- The metal core of a robot finger's first segment; 4,000 a year.
- Datum: knuckle axis and middle plane, X to the middle joint, Y to the finger's back.
- 3 mm pins at X 0 and X 32 turn with this part, in forks 5.4 mm wide.
- A 1.5 mm rod blade in the middle plane pushes with 150 N on a 2.5 mm pin at (-5.1, 5.4).
- A 1.5 mm coupling link, 2.6 mm wide with 4.2 mm eyes, shares that plane. It runs from (-1.6, -5.6) to (28.2, 4.7) open, and from (5.4, -2.1) to (36.3, 4.2) shut. Its first end turns on a 2.5 mm pin fixed across the fork.
- A spring hook, 0.35 mm wire and 1.8 mm bore, pulls toward the tip with 3.7 N, 2.15 mm beside the middle plane. It needs an anchor near the knuckle.
- Open, a flat 2.9 mm from the knuckle axis stops the part against 1.2 N m.
- Shell walls stand 4.85 mm either side.

Two thin members work in the middle plane, so the part is a 5.2 mm tongue with a 1.8 mm slit. I mill it from 7075-T6 flat bar. Solid bridges stay at both 3 mm axles, so that pressing the pins in can't close the slit.

Each cheek is 1.7 mm thick. The lead-in at the bore's mouth leaves 1.4 mm of that, and the rod's pin bears with 150 / (2 x 1.4 x 2.5) = 21 MPa. All pin bores are 0.01 mm under size, a light press that doesn't stretch the small lugs.

The spring's anchor is a 1.4 mm post milled in one with the link. One cheek is cut back around it to give the spring room. The post ends 4.6 mm from the middle plane, 0.25 mm short of the shell wall. The 0.35 mm wire can't slip through that gap.

A hollow in the belly clears the fork's fixed pin by about 0.5 mm when the finger is shut. The straight heel between knuckle and crank lies flat on the stop.

The part in FreeCAD (millimetres):

```python
"""Proximal link."""

import math
import FreeCAD as App
import Part
from FreeCAD import Vector


def polar(radius, angle):
    return Vector(radius * math.cos(math.radians(angle)), radius * math.sin(math.radians(angle)), 0)


def bearing(way):
    return math.degrees(math.atan2(way.y, way.x))


PIN, SMALL_PIN = 3, 2.5
PRESS = -0.01
LEAD_IN = 0.3  # at the mouths of the pin bores
BLADE = 1.5  # coupling links and rod blades
TONGUE, TONGUE_SLOT = 5.2, 1.8  # a link, and the slit in it for a blade
FORK = 9.2
HUB = 2.9
LUG = 2.1
PROXIMAL = 32
CRANK = polar(7.4, 133.5)
LINK_BACK = [((PROXIMAL - 5, 5.4), -3.1), ((8, 1.6), 3.8)]  # centres and radii
LINK_BELLY = [((5.6, -3.4), -3.1), ((13, 0), HUB)]  # clear of the bracket's pin in the fist
LINK_BRIDGES = [[(0, 0), (13, 2), (6, 8.5), (-1.8, 8.5), (-1.8, 1.6)], [(23, -1), (26.2, -4), (36, -4), (36, 1.1)]]  # one at each axle, so that pressing can't close the slit
SPRING_POST, POST_D, REBATE_GAP = Vector(2, 4.7, 0), 1.4, 1.6  # it stands in a rebate of the link's back and reaches to the shell, so that the hook can't leave it
SPRING_WAY = (2.7, 3.5)  # the spring passes the middle joint so far from its axis, and so far from the middle plane
UP = Vector(0, 0, 1)


def outline(corners, z):
    """A face through corners (x, y) at height z."""
    points = [Vector(cx, cy, z) for cx, cy in corners]
    return Part.Face(Part.makePolygon(points + points[:1]))


def belt(*circles):
    """A face whose edge runs anticlockwise round circles (centre, radius); a negative radius is a hollow."""
    circles, runs, edges = [(Vector(*c), r) for c, r in circles], [], []
    for (a, ra), (b, rb) in zip(circles, circles[1:] + circles[:1]):
        out = bearing(b - a) - math.degrees(math.acos((ra - rb) / (b - a).Length))
        runs.append((a + polar(ra, out), b + polar(rb, out), out))
    for (centre, radius), before, run in zip(circles, runs[-1:] + runs[:-1], runs):
        turn = (run[2] - before[2]) % 360 - 360 * (radius < 0)
        edges.append(Part.Arc(before[1], centre + polar(radius, before[2] + turn / 2), run[0]).toShape())
        edges.append(Part.LineSegment(run[0], run[1]).toShape())
    return Part.Face(Part.Wire(edges))


def reamed(at, d, high):
    """A pin's bore with a lead-in at both mouths, from Z -high to high."""
    low = -high
    r, wide = d / 2, d / 2 + LEAD_IN + 0.1
    profile = [(0, low - 0.1), (wide, low - 0.1), (r, low + LEAD_IN), (r, high - LEAD_IN), (wide, high + 0.1), (0, high + 0.1)]
    points = [Vector(px, 0, pz) for px, pz in profile]
    bore = Part.Face(Part.makePolygon(points + points[:1])).revolve(Vector(0, 0, 0), UP, 360)
    return bore.translated(at)


reach = POST_D / 2 + REBATE_GAP
x, y = SPRING_POST.x - reach, SPRING_POST.y - reach
end = PROXIMAL + HUB

profile = belt(((0, 0), HUB), *LINK_BELLY, ((PROXIMAL, 0), HUB), *LINK_BACK, (CRANK, LUG))
link = profile.translated(UP * (-TONGUE / 2)).extrude(UP * TONGUE)

slit = Part.makeBox(PROXIMAL + 18, 20, TONGUE_SLOT, Vector(-10, -10, -TONGUE_SLOT / 2))
for bridge in LINK_BRIDGES:
    slit = slit.cut(outline(bridge, -TONGUE_SLOT / 2).extrude(UP * TONGUE_SLOT))
link = link.cut(slit)

rebate = outline([(x, y), (end, SPRING_WAY[0]), (end, 10), (x, 10)], BLADE / 2).extrude(UP * TONGUE)
corner = [e for e in rebate.Edges if math.hypot(e.CenterOfMass.x - x, e.CenterOfMass.y - y) < 1e-3]
link = link.cut(rebate.makeFillet(reach, corner))

post = Part.makeCylinder(POST_D / 2, (FORK - BLADE) / 2, SPRING_POST + UP * (BLADE / 2))
link = link.fuse(post).removeSplitter()

for at, pin in ((Vector(0, 0, 0), PIN), (Vector(PROXIMAL, 0, 0), PIN), (CRANK, SMALL_PIN)):
    link = link.cut(reamed(at, pin + PRESS, TONGUE / 2))

result = link.removeSplitter()
Part.show(result)
```
